- Stops a robot's battery from rattling under its hold-down strap.
- Battery: 7 kg, top face 210 × 170 mm, flat, 100 mm above the deck it stands on.
- Strap: steel, 56 mm wide, running across the 210 mm way; its underside is 102 mm above the deck.
- The pad must press on the battery at all times, also when the robot bumps over door strips, and must stay with the strap when that is taken off.
- Dry place; it is disturbed only when the battery is changed.
- 1,000 a year.

The gap between battery and strap is 102 − 100 = 2 mm. A foam sheet 3 mm thick is squeezed by a third there, so it keeps pressing when the battery or the bent strap comes out slightly off size. Hard rubber of the same thickness would push the strap up instead of giving way.

The pad is 180 × 50 mm. That leaves 3 mm of strap showing along each side and 15 mm of battery at each end, so it needs no exact placing. Its corners are rounded to 4 mm, which makes them less likely to peel.

It is cut from sheet with a steel-rule die and glued to the strap's underside.

The part in CadQuery (millimetres):

```python
"""Battery pad, drawn unsqueezed. z = 0 is the face glued to the strap's underside; the battery lies toward -Z."""

import cadquery as cq

BATTERY_PAD = (3, 2)


def make_battery_pad():
    return (
        cq.Workplane("XY")
        .rect(180, 50)
        .extrude(-BATTERY_PAD[0])
        .edges("|Z")
        .fillet(4)
    )


result = make_battery_pad()
```
